Chips and dust must be kept out of the middle of a gripper's jaw face, where a wedge works behind an opening 18.4 mm wide. The plate lies in a recess 33.8 x 46.4 mm with 5.3 mm corners, and the recess floor is the datum. Moving jaws pass 0.34 mm behind that level and the wedge comes within 0.54 mm, so nothing may bulge inward over the opening. In front, customers' fingers pass at 1.66 mm.

The aluminium body has four M3 threads at 11.5 and 18.5 mm from the centre lines, each with a 90 degree countersink 6.9 mm wide at the floor. The plate carries no load beyond an occasional knock, in dry, dusty air. It comes off for service. 1,500 a year.

With so little load, thin sheet is enough. I take 0.46 mm stainless 304, which needs no paint and stands up to chips. It is laser cut to 33.2 x 45.8 mm, leaving 0.3 mm all round in the recess, with 5 mm corners.

The screw heads must not stand in the fingers' way, but a countersunk M3 head is deeper than this sheet is thick. So the sheet is pressed into four conical dimples, 6.5 mm wide at the front, with a 4 mm hole in each. Their backs sit in the body's countersinks. That centres the plate without close-fitting holes, and the heads sink below its face.

All four dimples lie outside the opening. Between them the plate stays flat, so the jaws keep their 0.34 mm. After pressing it is tumbled and passivated.

The model, in OpenSCAD:

```openscad
// Cover plate.
//
// Its front face lies at z = 0 and z points into the body, so the recess floor is at z = PLATE_THICK. The opening runs along x.

$fn = 96;
eps = 0.01;

function four(x, y) = [[x, y], [-x, y], [-x, -y], [x, -y]];

PLATE_LENGTH = 33.2;
PLATE_WIDTH = 45.8;
PLATE_R = 5;
PLATE_THICK = 0.46;
PLATE_SCREWS = four(11.5, 18.5);
DIMPLE_D = 6.5;
DIMPLE_BACK_D = DIMPLE_D + 2 * PLATE_THICK * tan(45 / 2);
PLATE_HOLE = 4;

module at(spots) {
    for (p = spots) translate(p) children();
}

module rounded_rectangle(length, width, r) {
    offset(r = r) square([length - 2 * r, width - 2 * r], center = true);
}

// Flat-bottomed holes into the front face.
module bore(spots, d, depth) {
    at(spots) translate([0, 0, -eps]) cylinder(d = d, h = depth + eps);
}

// 90 degree countersinks into the front face.
module countersink(spots, d) {
    at(spots) translate([0, 0, -eps]) cylinder(r1 = d / 2 + eps, r2 = 0, h = d / 2 + eps);
}

module plate() {
    difference() {
        union() {
            linear_extrude(PLATE_THICK)
                rounded_rectangle(PLATE_LENGTH, PLATE_WIDTH, PLATE_R);

            // Dimples take the screw heads and locate the plate
            at(PLATE_SCREWS) translate([0, 0, PLATE_THICK])
                cylinder(r1 = DIMPLE_BACK_D / 2, r2 = 0, h = DIMPLE_BACK_D / 2);
        }
        bore(PLATE_SCREWS, PLATE_HOLE, DIMPLE_D);
        countersink(PLATE_SCREWS, DIMPLE_D);
    }
}

plate();
```
